- Carries 315 A, half the current of a fuse blade, from a terminal bolt to the blade, and grips the blade.
- Datum: underside of the flat seat, x = 0 at the face toward the fuse, y = 0 in the blade's plane.
- Blade: 6 mm thick, from z = 21.5 to 53.5, pushed in from above. It rests on a second contact.
- That contact, 35 mm wide, lies on this one at z = 2.5. Its upright part starts at x = 16. Its eyelets, 6.3 mm, flare to 8 mm on this part's underside at (46.5, ±9).
- Terminal bolt: 12.5 mm hole at (65, 0).
- Below: an M5 screw into a clinch nut with a 6.4 mm shank at (10, 0), an M5 thread at (27, 0), and 5 mm press-fit dowels at (23.5, ±11.5).
- Grip: 160 N on each side of the blade. A steel spring with 4 mm wire ends gives 107 N of it at x = 7.75, z = 43.5.
- 40,000 a year.

Half-hard copper strip, 35 x 2.5 mm, carries 315 A at 3.6 A/mm², and at 5.8 A/mm² across the eyelet holes, where the tongue is narrowest. It is stamped, bent up with a 2 mm inside radius, and silver plated.

The blade stands across the bent-up wall, so the wall is split and each half twisted a quarter turn into a finger. The current meets no joint between finger and tongue. Each finger is 15.5 mm wide and ends 0.5 mm short of the second contact.

The fingers are formed 5.5 mm apart at z = 45, so the blade spreads each by 0.25 mm. I estimate that this gives the missing 53 N, to be tested. Lower down they stand 6.8 mm apart, so the blade clears the stiff twists. The tips flare by 16 degrees to lead it in.

The wall's two noses end at z = 19, which is 2.5 mm under the blade, so it rests only where it should. A 4 mm countersink in each finger seats the spring. The holes that must be true to the jaw are made after the twist.

The model, in CadQuery:

```python
"""Lower contact."""

import math
import cadquery as cq

BLOCK_X = 57
SCREW_D = 5
LIVE_SCREWS = [(-7, 0), (10, 0)]
DOWELS = [(6.5, -11.5), (6.5, 11.5)]  # they key the contact against the terminal's torque
JAW_X = 40
BLADE_H = 32
JAW_GAP = 5.5
ROOT_GAP = 6.8  # wider than the jaw, so that the blade clears the stiff twists
LEAF_T, LEAF_W, LEAF_R = 2.5, 35, 2  # the tongue is two leaves of half-hard strip, one for each wall, riveted together
BEND_TOP = LEAF_R + LEAF_T
TONGUE_X, TONGUE_R = 119, 2.5
TERMINAL_X, TERMINAL_HOLE_D = 105, 12.5  # NH3 terminals: M12 at 210
EYELETS = [(86.5, -9), (86.5, 9)]
EYELET_HOLE_D = 6.3
EYELET_FLARE_D = 8
WINDOW_FOOT, WINDOW_TOP, WINDOW_H = 10, 5, 14
NOSE_H, NOSE_SPAN, NOSE_R = 19, 8, 1.5  # the blade stops 2.5 above these noses, on the second contact
NOSE_GAP = 0.1  # blanked apart and closed in the twisting die; the spring shuts this hairline
WALL_H = NOSE_H + NOSE_R
TWIST_FROM, TWIST_TO, TWIST_LEAD = (WALL_H, 8), (31, 31), (3.5, 10)  # start, end and easing, each at the inner and the outer edge
FINGER_W, FINGER_CHAMFER = 15.5, 3.5
ROOT_Z, FACE_Z, FACE_GAP = 32, 35, 5.8  # the contact faces lean in from here, and lie nearly flat once the blade spreads them
FACE_TOP, KNEE_GAP = NOSE_H + BLADE_H - 6, 5.9  # above the faces the fingers fall away from the blade's top edge
FLARE_Z, FLARE_L, FLARE_ANGLE, FLARE_R = 52.5, 9, 16, 8
SEAT_D, SEAT_HOLE_D, SEAT_Z = 4, 2.5, 43.5  # the spring's seat: a countersunk hole
CLINCH_SHANK_D = 6.4
DOWEL_HOLE_D = 4.97  # reamed
ROOT_Y, FACE_Y, JAW_Y, KNEE_Y = ((gap + LEAF_T) / 2 for gap in (ROOT_GAP, FACE_GAP, JAW_GAP, KNEE_GAP))
SEAT_Y = FACE_Y + (JAW_Y - FACE_Y) * (SEAT_Z - FACE_Z) / (FACE_TOP - FACE_Z) + LEAF_T / 2
INNER_SCREW, OUTER_SCREW = ((BLOCK_X + x, y) for x, y in LIVE_SCREWS)
LEAF_DOWELS = [(BLOCK_X + x, y) for x, y in DOWELS]


def bezier(poles, t):
    """The point on a cubic Bezier curve, and the curve's direction there."""
    a, b, c, d = poles
    s = 1 - t
    point = a * s**3 + b * (3 * s**2 * t) + c * (3 * s * t**2) + d * t**3
    direction = (b - a) * s**2 + (c - b) * (2 * s * t) + (d - c) * t**2
    return point, direction


def twist_rows(side):
    """Rows of points across the twist, from the wall up to the finger: side 1 is the blade's face, -1 the spring's."""
    foot = [cq.Vector(LEAF_T / 2, y, z) for y, z in zip((NOSE_SPAN / 2, LEAF_W / 2), TWIST_FROM)]
    head = [cq.Vector(x, ROOT_Y, z) for x, z in zip((0, FINGER_W), TWIST_TO)]
    lead = [cq.Vector(0, 0, z) for z in TWIST_LEAD]
    inner, outer = [(p, p + d, q - d, q) for p, q, d in zip(foot, head, lead)]
    rows = []
    for i in range(17):
        p, p_dir = bezier(inner, i / 16)
        q, q_dir = bezier(outer, i / 16)
        row = []
        for j in range(7):
            v = j / 6
            normal = (p_dir * (1 - v) + q_dir * v).cross(q - p).normalized()
            row.append(p * (1 - v) + q * v - normal * (side * LEAF_T / 2))
        rows.append(row)
    return rows


def twist():
    """The quarter turn from one half of the wall into its finger."""
    sections = []
    for inside, outside in zip(twist_rows(1), twist_rows(-1)):
        sections.append(cq.Wire.assembleEdges([
            cq.Edge.makeSpline(inside),
            cq.Edge.makeLine(inside[-1], outside[-1]),
            cq.Edge.makeSpline(outside[::-1]),
            cq.Edge.makeLine(outside[0], inside[0]),
        ]))
    return cq.Workplane(obj=cq.Solid.makeLoft(sections))


def finger_line():
    """The corners of the middle of a finger's thickness, across and up."""
    flare = math.radians(FLARE_ANGLE)
    knee = cq.Vector(KNEE_Y, FLARE_Z)
    return [cq.Vector(ROOT_Y, TWIST_TO[0]), cq.Vector(ROOT_Y, ROOT_Z), cq.Vector(FACE_Y, FACE_Z),
            cq.Vector(JAW_Y, FACE_TOP), knee, knee + cq.Vector(math.sin(flare), math.cos(flare)) * FLARE_L]


def finger_side(line, offset):
    """One side of a finger's thickness: its start, its bends (each by start, middle and end) and its end."""
    headings = [(q - p).normalized() for p, q in zip(line, line[1:])]
    bends = []
    for corner, a, b in zip(line[1:-1], headings, headings[1:]):
        half = a.getAngle(b) / 2
        inward = (b - a).normalized()
        center = corner + inward * (FLARE_R / math.cos(half))
        radius = FLARE_R - offset if inward.x > 0 else FLARE_R + offset
        reach = FLARE_R * math.tan(half)
        start, end = (center + (p - center) * (radius / FLARE_R) for p in (corner - a * reach, corner + b * reach))
        bends.append([(p.x, p.y) for p in (start, center - inward * radius, end)])
    first, last = (p + cq.Vector(d.y, -d.x) * offset for p, d in ((line[0], headings[0]), (line[-1], headings[-1])))
    return (first.x, first.y), bends, (last.x, last.y)


def finger():
    """One finger above its twist, with the flared tip and the spring's seat."""
    line = finger_line()
    top = line[-1].y + LEAF_T / 2 * math.tan(math.radians(FLARE_ANGLE))
    outer_foot, outer_bends, outer_tip = finger_side(line, LEAF_T / 2)
    inner_foot, inner_bends, inner_tip = finger_side(line, -LEAF_T / 2)

    profile = cq.Workplane("YZ").moveTo(*outer_foot)
    for start, middle, end in outer_bends:
        profile = profile.lineTo(*start).threePointArc(middle, end)
    profile = profile.lineTo(*outer_tip).lineTo(*inner_tip)
    for start, middle, end in reversed(inner_bends):
        profile = profile.lineTo(*end).threePointArc(middle, start)
    strip = profile.lineTo(*inner_foot).close().extrude(FINGER_W)

    outline = (
        cq.Workplane("XY")
        .box(FINGER_W, LEAF_W, top - TWIST_TO[0], centered=(False, True, False))
        .edges("|Y and >Z").chamfer(FINGER_CHAMFER)
        .edges("|Y and (not <Z)").fillet(FINGER_CHAMFER)
        .translate((0, 0, TWIST_TO[0]))
    )
    seat = (
        cq.Workplane("XY", origin=(FINGER_W / 2, SEAT_Y, SEAT_Z))
        .polyline([(0, -2 * LEAF_T), (SEAT_HOLE_D / 2, -2 * LEAF_T), (SEAT_HOLE_D / 2, -(SEAT_D - SEAT_HOLE_D) / 2),
                   (SEAT_D / 2, 0), (SEAT_D / 2, LEAF_T), (0, LEAF_T)])
        .close()
        .revolve(360, (0, 0, 0), (0, 1, 0))
    )
    return strip.intersect(outline).cut(seat)


def window():
    """The opening that splits the wall, with the slit between the noses."""
    half = [(WINDOW_FOOT / 2, LEAF_T), (WINDOW_FOOT / 2, BEND_TOP), (WINDOW_TOP / 2, WINDOW_H),
            (NOSE_GAP / 2, WINDOW_H), (NOSE_GAP / 2, NOSE_H)]
    foot = cq.Workplane("XY").box(LEAF_T, WINDOW_FOOT, LEAF_T, centered=(False, True, False))
    return (
        cq.Workplane("YZ")
        .polyline(half + [(-y, z) for y, z in reversed(half)])
        .close()
        .extrude(BEND_TOP)
        .union(foot)
    )


def leaf(wall_x, holes):
    """A contact leaf; the origin is under its wall's front face, which stands at wall_x in the base."""
    length = TONGUE_X - wall_x
    half = (
        cq.Workplane("XZ")
        .polyline([(0, 0), (length, 0), (length, LEAF_T), (LEAF_T, LEAF_T), (LEAF_T, WALL_H), (0, WALL_H)])
        .close()
        .extrude(-LEAF_W / 2)
        .edges(cq.selectors.NearestToPointSelector((LEAF_T, LEAF_W / 4, LEAF_T))).fillet(LEAF_R)
        .edges("|Y and <X and <Z").fillet(BEND_TOP)
        .edges("|Z and >X and >Y").fillet(TONGUE_R)
        .cut(window())
    )
    shoulder = (
        cq.Workplane("YZ")
        .polyline([(NOSE_SPAN / 2, TWIST_FROM[0]), (LEAF_W / 2, TWIST_FROM[1]), (LEAF_W / 2, WALL_H)])
        .close()
        .extrude(LEAF_T)
    )
    nose = (
        cq.Workplane("XY")
        .box(LEAF_T, NOSE_SPAN, NOSE_SPAN, centered=(False, True, False))
        .edges("|X").fillet(NOSE_R)
        .translate((0, 0, NOSE_H))
    )
    half = half.cut(shoulder).cut(nose).union(twist()).union(finger())
    part = half.mirror("XZ", union=True)
    for (x, y), d in [((TERMINAL_X, 0), TERMINAL_HOLE_D), (OUTER_SCREW, SCREW_D), *holes]:
        part = part.cut(cq.Workplane("XY").moveTo(x - wall_x, y).circle(d / 2).extrude(LEAF_T))
    return part


contact = leaf(JAW_X, [(INNER_SCREW, CLINCH_SHANK_D), *((at, DOWEL_HOLE_D) for at in LEAF_DOWELS)])

# The outside of both eyelets, where they lie in the lower leaf
result = (
    contact.faces("<Z")
    .workplane(origin=(0, 0, 0))
    .pushPoints([(x - JAW_X, y) for x, y in EYELETS])
    .cskHole(EYELET_HOLE_D, EYELET_FLARE_D, 90)
)
```
